One shaft carries the handle's torque to everything that turns inside a rotary isolator: two cams, a detent wheel and, at the top, a plastic coupling that lifts off with the cover. A hand may put in 2.5 N m.

Heights are from the upper face of the rear plate. The plate is 2.5 mm thick with a 5.2 mm bearing hole, and must hold the shaft both ways along its axis. The box floor is 12.5 mm below the datum. The cams' hubs lie at 2.2 to 12.8 and 15.2 to 25.8 mm, the wheel's at 26.2 to 41 mm. The coupling's socket runs from 41.5 to 58 mm and must find the shaft blind as the cover goes on.

All four bores are square with one corner filled in, so that nothing fits the wrong way round. The tightest is 6.09 mm across, and its filled corner lies 2.64 mm from the axis.

It works at -25 to +40 °C, in 50,000 switches a year.

Drawn 6 mm square bar already has the section that the bores need, so only the ends and one corner are machined. The steel is free-cutting and zinc plated.

At 2.5 N m a 6 mm square sees 2,500 / (0.208 x 6³) = 56 MPa in shear, slightly more with the corner gone. That is low for steel. Between coupling and lower cam it twists by only about 0.3 degrees, so the contacts follow the handle.

One corner is milled to a flat 2.6 mm from the axis, along the whole square. It matches the filled corner of each bore and leaves one way to fit them.

The lower end is turned to a 5 mm journal. The step up to the square is the shoulder that rests on the plate. A groove 4 mm in diameter and 0.75 mm wide takes a standard clip under the plate.

The square reaches 56.5 mm up, 15 mm into the coupling's socket. Its top is turned to a 45 degree cone ending at 5 mm, which leads it into the socket.

The model, in FreeCAD:

```python
"""Shaft."""

import math

import FreeCAD as App
import Part
from FreeCAD import Vector

PLAY = 0.2
DECK_Z = 13
END_T = 2.5
LOWER_Z = DECK_Z + END_T
SHAFT, KEY_FLAT, SHAFT_TOP, SHAFT_TAIL, JOURNAL_D, SHAFT_TIP_D = 6, 2.6, 72, 5.5, 5, 5
CLIP_D = 4
CLIP_GROOVE = 0.75
CLIP_DROP = END_T + PLAY + CLIP_GROOVE


def shaft_section(play=0):
    """A square less one corner: cams, wheel and coupling go on one way only."""
    corner = (SHAFT + play) / math.sqrt(2)
    flat = KEY_FLAT + play / 2
    points = [(corner, 0), (0, corner), (-corner, 0), (flat - corner, -flat), (corner - flat, -flat)]
    return Part.Face(Part.makePolygon([Vector(x, y, 0) for x, y in points + points[:1]]))


r, top, tip = JOURNAL_D / 2, SHAFT_TOP - LOWER_Z, SHAFT_TIP_D / 2
profile = [
    (0, -SHAFT_TAIL),
    (r - 0.4, -SHAFT_TAIL),
    (r, 0.4 - SHAFT_TAIL),
    (r, -CLIP_DROP),
    (CLIP_D / 2, -CLIP_DROP),
    (CLIP_D / 2, CLIP_GROOVE - CLIP_DROP),
    (r, CLIP_GROOVE - CLIP_DROP),
    (r, 0),
    (tip + 2, 0),
    (tip + 2, top - 2),
    (tip, top),
    (0, top),
]
face = Part.Face(Part.makePolygon([Vector(x, 0, z) for x, z in profile + profile[:1]]))
shaft = face.revolve(Vector(0, 0, 0), Vector(0, 0, 1), 360)

bar = shaft_section().translated(Vector(0, 0, -SHAFT_TAIL)).extrude(Vector(0, 0, top + SHAFT_TAIL))
shaft = shaft.common(bar)

result = shaft
Part.show(result)
```
